Two links and a lever in a robotic mower's height adjustment turn on pins, two to a mower, so 60,000 a year. Each pin crosses a steel bracket with cheeks 2 mm thick, 88 mm apart inside and 92 mm outside, with 6.2 mm holes. A link's two arms, 4 mm thick with 6.2 mm bores, run just inside the cheeks, with their middles 3.4 mm from the cheeks' middles. They swing 9° either way, and up to 6° further upward over humps. A blow on the cutter loads the pin with 730 N, shared by both arms. It goes in from the left by hand or with a small press, must come out again for repair, and gets no grease.

With 365 N at each end, 3.4 mm from its support, a 6 mm pin bends to 365 × 3.4 / 21 = 59 MPa. That is low for 304 stainless, which also needs no coating where there is no grease.

The pin should not turn in the bracket, because 2 mm of sheet would wear before the links' longer bores. So the first 1.7 mm under the head are 6.28 mm across and press into the left cheek's 6.2 mm hole, and the rest passes freely. The head is 9 mm across and 2 mm thick.

At 60,000 a year it is cold headed from wire, and the groove for a standard 5 mm clip is rolled, so nothing is turned. The groove starts 92.2 mm from the head, 0.2 mm more than the cheeks' outer width. A chamfered end finds the holes.

The model, in FreeCAD:

```python
"""Pivot pin."""

import FreeCAD as App
import Part
from FreeCAD import Vector

PIN_R = 3
BRACKET_Y = 44
BRACKET_THICK = 2

PIVOT_GRIP = 2 * (BRACKET_Y + BRACKET_THICK) + 0.2
CLIP_R = 2.5
CLIP_GROOVE = 0.75


def pin_profile(grip, seat):
    """Its head lies under z = 0. The seat under the head is pressed into the bracket."""
    neck = [(PIN_R + 0.14, 0), (PIN_R + 0.14, seat - 0.3), (PIN_R, seat)]
    return [(0, -2), (4.5, -2), (4.5, 0), *neck, (PIN_R, grip + 2.5), (PIN_R - 0.5, grip + 3), (0, grip + 3)]


grip = PIVOT_GRIP
seat = BRACKET_THICK

points = [Vector(r, 0, z) for r, z in pin_profile(grip, seat)]
section = Part.Face(Part.makePolygon(points + points[:1]))
pin = section.revolve(Vector(0, 0, 0), Vector(0, 0, 1), 360)

# for a DIN 6799 clip of size 5
groove = Part.makeCylinder(PIN_R + 1, CLIP_GROOVE, Vector(0, 0, grip))
groove = groove.cut(Part.makeCylinder(CLIP_R, CLIP_GROOVE, Vector(0, 0, grip)))
pin = pin.cut(groove)

result = pin
Part.show(result)
```
